- Reinforcement on top of a TV console's bottom panel, one over each leg.
- Datum: leg axis, and the top face of the bottom (24 mm solid wood, grain along the console).
- Let 4 mm into the underside of the bottom, and flush with it, is a round steel leg plate, 80 mm across, with four 4 mm screws on a 42 mm square. They come up through the panel and stand 16 mm above it.
- An M10 stud on the axis ends 2 mm below the panel's top face; keep the axis open above it.
- Load: 200 N sideways at the foot, 245 mm below the panel's underside, in any direction. That is 49 Nm, or about 400 N on each of two screws.
- At one end of the console a bay floor rests on the blocks, 20 mm above the panel and 454 mm wide.
- Room: 33 mm forward to a rail, 59 mm rearward, 120 mm outward, 334 mm inward.
- 1,200 a year, out of sight.

A push from front to rear bends the bottom across its grain, where wood is weakest. Over the width of an 80 mm plate, 49 Nm in the 20 mm of panel left above it would give about 9 N/mm². The block is 380 mm long, to spread that load along the panel; if the whole length shares it, about 1.4 N/mm² is left. The same length carries the bay floor over most of its width.

It is acacia strip, 64 × 20 mm, with the grain along the panel's so that both move together. The 20 mm thickness meets the floor and takes the full 16 mm of the plate screws, whose 2.8 mm pilot holes lie 11 mm from the long edges. A 17 mm hole keeps the axis open. The block is glued to the panel, which is what lets its length share the load. Two countersunk holes, 35 mm from the ends, take screws that hold the block down. It is left unfinished.

The part in FreeCAD (millimetres):

```python
"""Leg block."""

import FreeCAD as App
import Part
from FreeCAD import Vector

BORDER = 26
SHEET = 6  # thickness of the bay floor
CLEAR, PILOT = {3: 3.5, 4: 4.5}, {3: 2.1, 4: 2.8}
SINK = {3: 6, 4: 8}
BOLT_CLEAR = 17
PLATE_PITCH = 42
PLATE_HOLES = [(sx * PLATE_PITCH / 2, sy * PLATE_PITCH / 2) for sx in (-1, 1) for sy in (-1, 1)]
BLOCK_L, BLOCK_W, BLOCK_T, BLOCK_END = 380, 64, BORDER - SHEET, 80
BLOCK_HOLES = [BLOCK_END - 35, BLOCK_END - BLOCK_L + 35]

block = Part.makeBox(BLOCK_L, BLOCK_W, BLOCK_T, Vector(BLOCK_END - BLOCK_L, -BLOCK_W / 2, 0))
block = block.cut(Part.makeCylinder(BOLT_CLEAR / 2, BLOCK_T))
for x, y in PLATE_HOLES:
    block = block.cut(Part.makeCylinder(PILOT[4] / 2, BLOCK_T, Vector(x, y, 0)))
for x in BLOCK_HOLES:
    block = block.cut(Part.makeCylinder(CLEAR[4] / 2, BLOCK_T, Vector(x, 0, 0)))
    # 90 degree countersink, as deep as its radius
    sink_r = SINK[4] / 2
    block = block.cut(Part.makeCone(0, sink_r, sink_r, Vector(x, 0, BLOCK_T - sink_r)))

result = block
Part.show(result)
```
